A lab user presses photoresist by hand from a 30 mL syringe through the lid of a spin coater. The holder keeps the syringe upright on the axis. Datum: the lid's top face, z 0, mm.

Syringe: barrel 24 across with a flat shoulder at its lower end, 20 inside; below the shoulder come a shallow cone and a needle hub up to 7.6 across. The needle ends 36.7 below the shoulder and should stop 5 to 12 above the wafer, which lies at z -28.3. The thumb pushes with up to 30 N. The syringe must go in and out by hand and not drop out when the lid is carried.

Lid: 6 thick, with a 20.5 hole. A nut M20 x 1.5, 16 high, clamps from below. Six 5 mm air holes on radius 19.5 must stay open to air but be sheltered from drips. Isopropanol is used for wiping. Make 300 yearly.

The needle sets the height: with the barrel's shoulder at z 17 it ends at -19.7, which is 8.6 mm above the wafer. The shoulder rests on a ledge 1.5 mm wide, where 30 N makes only 0.3 MPa.

To hold the barrel without a screw I let the sleeve spring. Two slits, 3 mm wide, run from the top down to z 6.5 and leave two fingers. Their last 12 mm are bored to 23.8 mm, so each finger bends out by 0.1 mm and grips. The rest of the bore, 24.3 mm, only guides. Acetal is springy, slides well and stands isopropanol. The part is turned from rod, and the slits are milled.

A 50 mm flange covers the air holes like a roof. It stands 1 mm off the lid on a 30 mm foot, and that gap has 157 mm² round its edge. Over the rims of the six holes it leaves only 6 x π x 5 x 1 = 94 mm², less than the holes' own 118, so the gap and not the holes limits the air; the holes do stay open. Below, an M20 spigot 14 mm long reaches 8 mm into the nut, with a 10 mm passage for the needle's hub.

The nut's pull sets how deep the 21 mm relief under the ledge may go. A nut drawn to 3 N m pulls with some 750 N, and the relief's floor joins the spigot's 17.7 mm neck to the body. With the relief down to z 1, that would be a ring only 1 mm thick, bent with about 60 MPa, close to acetal's yield. So the relief ends at z 5: the ring is 5 mm thick and bends with a 25th of that, some 2.4 MPa. The floor still lies below the slits and clears the syringe's cone, and the hub passes through it.

The part in FreeCAD (millimetres):

```python
"""Syringe holder. Two fingers bend at the waist and grip the barrel at their tips; a shoulder stops it."""

import FreeCAD as App
import Part
from FreeCAD import Vector

EDGE = 0.5  # edge break and lead-in
HOLDER_D, HOLDER_H, HOLDER_FLANGE_D, HOLDER_FLANGE_T = 32.5, 46, 50, 5
HOLDER_WAIST_D, HOLDER_WAIST_H, HOLDER_SWELL_H = 31.3, 15, 19
HOLDER_FLANGE_R, HOLDER_ROOT_R, HOLDER_TOP_R = 1, 0.8, 1.5
SLIT_W = 3
SLIT_FROM = 6.5
HOLDER_BORE, HOLDER_GRIP_D, HOLDER_GRIP_L, HOLDER_GRIP_LEAD, HOLDER_SEAT_H = 24.3, 23.8, 12, 1, 17
HOLDER_RELIEF_D, HOLDER_RELIEF_H, HOLDER_PASSAGE = 21, 5, 10  # the relief's floor carries the nut's pull
HOLDER_THREAD = 20
HOLDER_SPIGOT_L = 14
HOLDER_UNDERCUT = (17.7, 3)
HOLDER_NUT_D = 30
HOLDER_AIR_GAP = 1


def half_section(*corners):
    """The section of a turned piece, from corners (diameter, z)."""
    points = [Vector(d / 2, 0, z) for d, z in corners]
    return Part.Face(Part.makePolygon(points + points[:1]))


def rims(part, *circles):
    """The round edges about z that are given as (diameter, z)."""
    return [
        edge
        for edge in part.Edges
        if isinstance(edge.Curve, Part.Circle)
        and any(abs(2 * edge.Curve.Radius - d) < 0.004 and (edge.Curve.Center - Vector(0, 0, z)).Length < 0.004 for d, z in circles)
    ]


neck, neck_l = HOLDER_UNDERCUT
grip = HOLDER_H - HOLDER_GRIP_L
holder = half_section(
    (HOLDER_PASSAGE, -HOLDER_SPIGOT_L), (HOLDER_THREAD, -HOLDER_SPIGOT_L), (HOLDER_THREAD, -neck_l), (neck, -neck_l), (neck, 0),
    (HOLDER_NUT_D, 0), (HOLDER_NUT_D, HOLDER_AIR_GAP), (HOLDER_FLANGE_D, HOLDER_AIR_GAP),
    (HOLDER_FLANGE_D, HOLDER_FLANGE_T), (HOLDER_WAIST_D, HOLDER_FLANGE_T),
    (HOLDER_WAIST_D, HOLDER_WAIST_H), (HOLDER_D, HOLDER_SWELL_H), (HOLDER_D, HOLDER_H),
    (HOLDER_GRIP_D, HOLDER_H), (HOLDER_GRIP_D, grip), (HOLDER_BORE, grip - HOLDER_GRIP_LEAD), (HOLDER_BORE, HOLDER_SEAT_H),
    (HOLDER_RELIEF_D, HOLDER_SEAT_H), (HOLDER_RELIEF_D, HOLDER_RELIEF_H), (HOLDER_PASSAGE, HOLDER_RELIEF_H),
).revolve(Vector(0, 0, 0), Vector(0, 0, 1), 360)
holder = holder.makeFillet(HOLDER_FLANGE_R, rims(holder, (HOLDER_FLANGE_D, HOLDER_FLANGE_T)))
holder = holder.makeFillet(HOLDER_ROOT_R, rims(holder, (HOLDER_WAIST_D, HOLDER_FLANGE_T)))
holder = holder.makeFillet(HOLDER_TOP_R, rims(holder, (HOLDER_D, HOLDER_H)))
holder = holder.makeChamfer(EDGE, rims(holder, (HOLDER_GRIP_D, HOLDER_H)))
holder = holder.makeChamfer(2 * EDGE, rims(holder, (HOLDER_THREAD, -HOLDER_SPIGOT_L)))

# one slot right across parts the two fingers
left, right = Vector(-HOLDER_D, -SLIT_W / 2, SLIT_FROM + SLIT_W / 2), Vector(-HOLDER_D, SLIT_W / 2, SLIT_FROM + SLIT_W / 2)
root = Part.Arc(left, Vector(-HOLDER_D, 0, SLIT_FROM), right).toShape()
sides = Part.makePolygon([
    right, Vector(-HOLDER_D, SLIT_W / 2, HOLDER_H + 1), Vector(-HOLDER_D, -SLIT_W / 2, HOLDER_H + 1), left,
])
slit = Part.Face(Part.Wire([root] + sides.Edges)).extrude(Vector(2 * HOLDER_D, 0, 0))

result = holder.cut(slit)
Part.show(result)
```
